Two tension springs snap a breaker's contacts open and shut. Their upper ends hang on one pin across the toggle's lever, and that pin is your part. We use 6,000 a year.

Measure from the mechanism's middle plane:

- The lever has two legs, each 2 mm thick, with inner faces at ±15.6 mm and holes of 5.00 mm. The pin must stay put in them.
- Fixed frames stand at ±18 mm, and the lever swings between them.
- The springs' middles are at ±9.8 mm. Each is 11 mm across, so it passes the lever's leg by only 0.3 mm and must not wander. Its end loop is of 1.8 mm wire and 4.2 mm wide inside.

Each spring pulls with an estimated 148 N at most. The loops rock on the pin as the lever swings through 42°, 8,000 times in all, in grease.

What matters is that the springs keep their places, since 0.3 mm of drift would bring them against the lever. So the pin has a groove for each loop, 2 mm wide for the 1.8 mm wire and 4 mm in diameter for the 4.2 mm loop. The loop can't climb out sideways, because the shank beside it is 5.03.

The grooves are also the weakest places. Each spring pulls 6.8 mm inside the middle of its leg: 148 × 6.8 = 1,006 N mm. On a 4 mm section that is 1,006 / 6.28 = 160 MPa, which free-cutting steel bears.

The shank presses into the lever's holes with 0.03 mm of interference, so no clips are needed. One end has a 0.4 mm chamfer to start it. At 35 mm long, the pin ends 0.1 mm inside the legs' outer faces and can't touch the frames.

Two grooves in a straight pin are lathe work, done from bright bar in one clamping.

CAD program (CadQuery, mm):

```python
"""Hanger pin."""

import cadquery as cq

TIGHT = 0.03  # interference of a pressed stud
LEAD_IN = 0.4  # chamfer at the end of a shaft
SIDES = (-1, 1)
PIN = 5
LEVER_PIN_L = 35
HOOK_GROOVE = (4, 2)
MAIN_SPRING_X = 9.8

length = LEVER_PIN_L

groove, width = HOOK_GROOVE
pin = (
    cq.Workplane("XY")
    .workplane(offset=-length / 2)
    .circle((PIN + TIGHT) / 2)
    .extrude(length)
    .faces("<Z")
    .chamfer(LEAD_IN)
)
for s in SIDES:
    ring = (
        cq.Workplane("XY")
        .workplane(offset=s * MAIN_SPRING_X - width / 2)
        .circle(PIN)
        .circle(groove / 2)
        .extrude(width)
    )
    pin = pin.cut(ring)

result = pin
```
